- Purpose: carries half the weight of an eyeglasses frame on one flank of the nose, all day.
- Datum: middle of the flat seat in the back of the rim.
- Rim: the seat is 18.1 mm long and 4.6 mm wide, 1 mm below the rim's back face. It is closed at both ends and open along both sides.
- Nose: its flank starts at the rim's nose-side edge and slopes away by 25° toward the face. Support is needed up to about 5 mm behind the rim.
- Lens: it sits on the other side of the rim, so nothing may overhang the seat there.
- Load: 0.16 N, spread so that it leaves no marks.
- Skin, sweat and cosmetics. The rim is polished tortoiseshell acetate, and the pad should look like part of it.
- One shape must serve left and right. 4,000 a year.

To disappear into the rim, the pad is made of the same acetate and fused to it with acetone cement. It is a wedge 18 mm long, which leaves 0.05 mm at each end of the seat, and 4.6 mm wide at its base, flush with both edges of the rim.

The nose side slopes at 25° to lie on the flank, and the lens side leans in by 5°. Seen from the side, the crest is an arc that rises from the rim's back face at both ends to 5 mm in the middle, so no end corner can dig in. The bearing face has about 80 mm², and 0.16 N on it gives 0.002 MPa. The crest edges are rounded by 0.5 mm.

The wedge only narrows upward from its flat base, so it is milled in one set-up from a 6 mm offcut, standing on the face to be cemented. It is symmetrical end to end, so one part fits both sides.

The model, in CadQuery:

```python
"""Nose pad."""

import math

import cadquery as cq

SEAT = 1
PAD_L = 18
PAD_W = 4.6
PAD_H = 5
PAD_SPLAY, PAD_DRAFT, PAD_EDGE_R = 25, 5, 0.5  # slope of the face toward the nose, and of that toward the lens

high = SEAT + PAD_H
top = high + 0.1

crest = (
    cq.Workplane("ZY")
    .moveTo(-PAD_L / 2, SEAT)
    .threePointArc((0, high), (PAD_L / 2, SEAT))
    .lineTo(PAD_L / 2, 0)
    .lineTo(-PAD_L / 2, 0)
    .close()
    .extrude(PAD_W, both=True)
)

pad = (
    cq.Workplane("XY")
    .polyline([
        (-PAD_W / 2, 0),
        (PAD_W / 2, 0),
        (PAD_W / 2 - top * math.tan(math.radians(PAD_DRAFT)), top),
        (-PAD_W / 2 + top * math.tan(math.radians(PAD_SPLAY)), top),
    ])
    .close()
    .extrude(PAD_L, both=True)
    .intersect(crest)
    .edges("%ELLIPSE")
    .fillet(PAD_EDGE_R)
)

result = pad
```
